Design the side leg of a nesting shopping trolley. It stands on a rear and a front castor and carries one side of the basket.

Datum: the middle of the rear foot plate's top face. The front foot plate is level with it, 809 mm ahead. Two 12 mm steel rods that carry the basket cross over the leg and are welded to it. Their undersides are 438 mm up at 231 mm ahead, and 449 mm up at 371 mm ahead. Both foot plates are 53 mm long and 34 mm wide, and are welded on.

The leg lies in one vertical plane. When trolleys are nested, the next trolley's leg stands in a parallel plane 32 mm away, and the two must not touch.

Goods put 500 N on the leg, centred 550 mm ahead of the datum, so the front rod presses down and the rear one lifts. The whole trolley has to stay light. It lives outdoors. Quantity: 100,000 a year.

Seen from the side, the leg is an arch: up from the rear foot, nearly level under the two rods, and down to the front foot. One tube with two bends makes it without a joint.

The front foot takes 500 × 550 / 809 = 340 N, and the moment at the front rod is 340 × 438 = 149 Nm. I choose flat oval tube, 36 mm deep, 18 wide, with a 2 mm wall. Its section modulus is about 1,257 mm³, so the stress is 119 MPa, half the yield of S235. The depth lies in the plane of the load, and the narrow side leaves 14 mm to the next trolley's leg. Solid round bar of equal strength would weigh two and a half times as much.

Both bends have a 90 mm centre radius, 2.5 times the depth, and are made over a mandrel so that the thin wall keeps its shape. The ends are trimmed level after bending, so they stand flat on the foot plates for welding. Zinc plating follows.

The part in CadQuery (millimetres):

```python
"""Leg. Flat oval tube, mitred level at both feet. From the brief's datum, x runs ahead and y runs up."""

from math import atan2, cos, degrees, radians, tan
import cadquery as cq

FLOOR_Z = 628
FLOOR_RISE = 4.5
MESH_D = 4
SET_DOWN = 0.04  # overlap of the floor's crossing wires as drawn; at the real weld they sink about 0.5 into each other
LEG_DEEP, LEG_WIDE, LEG_WALL, LEG_R = 36, 18, 2, 90  # flat oval tube; its wall
REAR_FOOT, FRONT_FOOT, KNEES_X = (-283, 261), (518, 148), (-110, 134)
FOOT_T = 4
NUT_HIGH = 8.75
BEARER_D = 12
CASTOR_H = 155


def slope(angle):
    return tan(radians(angle))


FLOOR_NORMAL = cq.Vector(-slope(FLOOR_RISE), 0, 1).normalized()
LONG_LEVEL = SET_DOWN - MESH_D  # layers under the floor: long wires, bearer, legs
BEARER_LEVEL = LONG_LEVEL - (MESH_D + BEARER_D) / 2
LEG_LEVEL = BEARER_LEVEL - (BEARER_D + LEG_DEEP) / 2


def on_floor(x, y, up=0):
    return cq.Vector(x, y, FLOOR_Z + x * slope(FLOOR_RISE) + up / FLOOR_NORMAL.z)


FOOT_TOP = CASTOR_H + NUT_HIGH + FOOT_T
LEG_RUN = cq.Vector(*FRONT_FOOT) - cq.Vector(*REAR_FOOT)
LEG_SPLAY = degrees(atan2(-LEG_RUN.y, LEG_RUN.x))
KNEES = [
    cq.Vector((x - REAR_FOOT[0]) / cos(radians(LEG_SPLAY)), on_floor(x, 0, LEG_LEVEL).z - FOOT_TOP)
    for x in KNEES_X
]
FRONT_END = cq.Vector(LEG_RUN.Length, 0)
LEG_SLOPES = [KNEES[0].normalized(), (KNEES[1] - FRONT_END).normalized()]  # up from the rear and the front foot
LEG_SPARE = 20  # cut off at each mitre
LEG = [LEG_SLOPES[0] * -LEG_SPARE, *KNEES, FRONT_END - LEG_SLOPES[1] * LEG_SPARE]

path = cq.Wire.makePolygon(LEG).fillet(LEG_R)
across = cq.Vector(0, 0, 1).cross(LEG_SLOPES[0])

leg = (
    cq.Workplane(cq.Plane(origin=LEG[0], xDir=across, normal=LEG_SLOPES[0]))
    .slot2D(LEG_DEEP, LEG_WIDE)
    .slot2D(LEG_DEEP - 2 * LEG_WALL, LEG_WIDE - 2 * LEG_WALL)
    .sweep(path)
)
below = cq.Workplane("XZ").rect(4 * LEG_RUN.Length, 2 * LEG_WIDE).extrude(2 * LEG_DEEP)

result = leg.cut(below)
```
